- Frame of a small pneumatic gripper head; it joins the jaws' guide rods to the drive. 800 a year.
- Datum: centre of the drive's face, z up, y along jaw travel.
- Drive: 12 h6 spigot, 8.5 mm tall. The body must lock on it at any angle, with a hand tool from the side. A 6 mm piston rod rises through the centre.
- Guide rods: two dowels, 4 m6, along y at x ±6.5, z 18, held firmly at mid-length.
- Jaws: 20 mm wide, undersides at z 12.3. Closed, their inner faces stand at y ±3.25, with 2 mm chamfers at the bottom.
- Cam: rests at z 12 and lifts 4.1 mm between the rods. Its hub is 5.8 mm across x; the M3 hexagon head above it is 6.35 mm over corners. Under the cam, in line with the piston rod, sits the coupling sleeve's collar, 5.9 mm across and 2.5 mm high.
- Load: 100 N along z, on the rods or the cam's rest.
- Room: 34 mm along y, 24 mm across; nothing above z 26.
- Dry, 0 to 50 °C.

The rods need a stiff hold in the 6.5 mm between the closed jaws, so the body is an inverted T with a 6 mm web, 0.25 mm clear of each jaw. It is milled from toughened 42CrMo4 bar, which needs no later quench, and blackened.

A 7 mm gap parts the web into two pillars and passes the hexagon with 0.3 mm a side. That leaves 1.0 mm of steel between gap and rod seat, so the rods get only a light press, and an M3 set screw from above locks each. Both seats are reamed in one set-up to keep the rods parallel.

The base is 12 mm high, with a 12 H7 bore 9 mm deep and a 6.2 mm hole above it. For the clamp, one 1 mm slit runs at z 8 to 9, half the width deep, and another from the bore to the end. They free an arm that an M3 screw pulls in. The web's 2 mm root chamfers follow the jaws' chamfers.

The model, in FreeCAD:

```python
"""Body."""

import math
import FreeCAD as App
import Part
from FreeCAD import Vector

WIDTH = 20
EDGE = 0.2  # edge break
LEAD_IN = 0.3  # chamfer at the mouth of a fit
M3 = 3
M3_CLEAR = 3.4
M3_SINK = 3.4
BASE_L, BASE_H = 30, 12
WEB_T, WEB_TOP, WEB_ROOT = 6, 25, 2
PILLAR_GAP = 7  # passes the coupling screw's hexagon at any angle, with 0.3 a side
SPIGOT_D, SPIGOT_DEPTH, SPIGOT_LEAD = 12, 9, 0.5  # 12 H7 for the drive's 12 h6 spigot
PISTON_HOLE_D = 6.2  # passes the 6 mm piston rod and the sleeve's collar
SLIT_W, SLIT_Z, SLIT_L = 1, 8, 26.5
SAW_D = 32  # the slit runs out on this circle
CLAMP_Y, CLAMP_Z = 11, 4
CLAMP_BORE_D, CLAMP_BORE_DEPTH = 6, 3.3
ACCESS_D, ACCESS_Z, END_SINK_D, SIDE_SINK_D = 4, 4, 5.4, 4.6
ROD_SEAT, ROD_PITCH, ROD_Z = 4, 13, 18
ROD_XS = (ROD_PITCH / 2, -ROD_PITCH / 2)


def prism(points, direction):
    """A closed polygon, extruded."""
    return Part.Face(Part.makePolygon(points + points[:1])).extrude(direction)


def countersunk_hole(radius, sink_radius, depth, origin, direction):
    """The tool for a hole with a 90 degree countersink, from its mouth inwards."""
    hole = Part.makeCylinder(radius, depth, origin, direction)
    return hole.fuse(Part.makeCone(sink_radius, 0, sink_radius, origin, direction))


def channel(width, depth):
    """The section of an open channel with broken edges, from its floor up."""
    flank = [(width / 2, 0), (width / 2, depth - EDGE), (width / 2 + 2 * EDGE, depth + EDGE)]
    return flank + [(-x, h) for x, h in reversed(flank)]


def body_outline():
    """The inverted T in y and z, anticlockwise, with its outer corners broken."""
    end, web = BASE_L / 2, WEB_T / 2
    half = [
        (end - EDGE, 0),
        (end, EDGE),
        (end, BASE_H - EDGE),
        (end - EDGE, BASE_H),
        (web + WEB_ROOT, BASE_H),
        (web, BASE_H + WEB_ROOT),
        (web, WEB_TOP - EDGE),
        (web - EDGE, WEB_TOP),
    ]
    return half + [(-y, z) for y, z in reversed(half)]


def slit_saw_centre():
    """Where the slitting saw stands, in x and y, at the end of the long slit."""
    x = SAW_D / 2 - SLIT_W / 2
    return x, BASE_L / 2 - SLIT_L + math.sqrt((SAW_D / 2) ** 2 - (x - WIDTH / 2) ** 2)


body = prism([Vector(-WIDTH / 2, y, z) for y, z in body_outline()], Vector(WIDTH, 0, 0))
body = body.makeChamfer(EDGE, [e for e in body.Edges if abs(e.CenterOfMass.x) > WIDTH / 2 - EDGE])

# The cam's way parts the web into two pillars, with a lead-in for the coupling screw's head
section = [Vector(x, -BASE_L / 2, BASE_H + h) for x, h in channel(PILLAR_GAP, WEB_TOP - BASE_H)]
body = body.cut(prism(section, Vector(0, BASE_L, 0))).removeSplitter()

# Seat for the drive's spigot
up = Vector(0, 0, 1)
body = body.cut(countersunk_hole(SPIGOT_D / 2, SPIGOT_D / 2 + SPIGOT_LEAD, SPIGOT_DEPTH, Vector(0, 0, 0), up))
body = body.cut(Part.makeCylinder(PISTON_HOLE_D / 2, WEB_TOP, Vector(0, 0, 0), up))

# Rod seats and their set screws
for x in ROD_XS:
    seat = Vector(x, -WEB_T / 2, ROD_Z)
    body = body.cut(countersunk_hole(ROD_SEAT / 2, ROD_SEAT / 2 + LEAD_IN, WEB_T, seat, Vector(0, 1, 0)))
    screw = Vector(x, 0, WEB_TOP)
    body = body.cut(countersunk_hole(M3 / 2, M3_SINK / 2, WEB_TOP - ROD_Z, screw, Vector(0, 0, -1)))

# Access holes into the spigot's seat
end = Vector(0, -BASE_L / 2, ACCESS_Z)
body = body.cut(countersunk_hole(ACCESS_D / 2, END_SINK_D / 2, BASE_L / 2, end, Vector(0, 1, 0)))
flank = Vector(-WIDTH / 2, 0, ACCESS_Z)
body = body.cut(countersunk_hole(ACCESS_D / 2, SIDE_SINK_D / 2, WIDTH / 2, flank, Vector(1, 0, 0)))

# Clamp screw: clear in the arm, tapped beyond the slit
head = Vector(WIDTH / 2, CLAMP_Y, CLAMP_Z)
body = body.cut(Part.makeCylinder(CLAMP_BORE_D / 2, CLAMP_BORE_DEPTH, head, Vector(-1, 0, 0)))
body = body.cut(Part.makeCylinder(M3_CLEAR / 2, WIDTH / 2, head, Vector(-1, 0, 0)))
tip = Vector(-WIDTH / 2, CLAMP_Y, CLAMP_Z)
body = body.cut(countersunk_hole(M3 / 2, M3_SINK / 2, WIDTH / 2, tip, Vector(1, 0, 0)))

# The long slit frees the clamp arm from the web
saw_x, saw_y = slit_saw_centre()
left = Vector(saw_x - SAW_D / 2, saw_y, SLIT_Z)
right = Vector(saw_x + SAW_D / 2, saw_y, SLIT_Z)
run_out = Part.Arc(left, Vector(saw_x, saw_y - SAW_D / 2, SLIT_Z), right).toShape()
sides = Part.makePolygon([right, Vector(right.x, BASE_L, SLIT_Z), Vector(left.x, BASE_L, SLIT_Z), left])
slit = Part.Face(Part.Wire([run_out] + sides.Edges)).extrude(Vector(0, 0, SLIT_W))
body = body.cut(slit).removeSplitter()

# The short slit runs from the spigot's seat to the screw's end
body = body.cut(Part.makeBox(SLIT_W, BASE_L, SLIT_Z + SLIT_W / 2, Vector(-SLIT_W / 2, 0, 0)))

result = body.removeSplitter()
Part.show(result)
```
